Thirty short legs hold up the floor of each training platform, which makes 150 a year. Each one stands centred on the flat top of an 80 mm wide steel crossbeam, taken as height 0, and carries the underside of a 40 mm wide steel joist at 147 mm. It is joined permanently to both, indoors, and in the worst case, with a person on the platform's corner, 3.5 kN comes down through a single leg.

Strength hardly matters here; welding does. A 30 × 30 × 2 mm tube has about 205 mm² left at its weakest section, so 3.5 kN gives only 17 MPa.

The 30 mm width leaves a 5 mm ledge on each side under the 40 mm joist, which is room for a fillet weld all round. S235 suits the steel above and below.

The leg is sawn square to 147 mm, so its length alone sets the joist's height. Once both ends are welded shut, the air inside would blow through the last of the weld. A 4.5 mm vent hole in one wall, 30 mm from the lower end, lets it out. With no other feature to make, 150 a year is a quick job on the saw and drill.

CAD program (OpenSCAD, mm):

```openscad
// Deck leg.

$fn = 96;

DECK_Z = 300;
MAT_T = 3;
PLY_T = 15;
PLY_Z = [DECK_Z - MAT_T - PLY_T, DECK_Z - MAT_T];
SLEEPER = [80, 40, 2];
JOIST = [40, 60, 1.5];
DECK_LEG = [30, 30, 2];
SLEEPER_UNDER = 35;
SLEEPER_TOP = SLEEPER_UNDER + SLEEPER[1];
JOIST_Z = PLY_Z[0] - JOIST[1];

// A centred rectangle with rounded corners.
module oblong(w, h, r) {
    offset(r = r)
        square([w - 2 * r, h - 2 * r], center = true);
}

// Cold-formed hollow section, EN 10219.
module steel_tube(w, h, wall, length) {
    linear_extrude(height = length)
        difference() {
            oblong(w, h, 2 * wall);
            oblong(w - 2 * wall, h - 2 * wall, wall);
        }
}

top = JOIST_Z;

difference() {
    steel_tube(DECK_LEG[0], DECK_LEG[1], DECK_LEG[2], top - SLEEPER_TOP);

    // vent for welding, through the +y wall only
    translate([0, 0, 30])
        rotate([-90, 0, 0])
            cylinder(d = 4.5, h = DECK_LEG[1]);
}
```
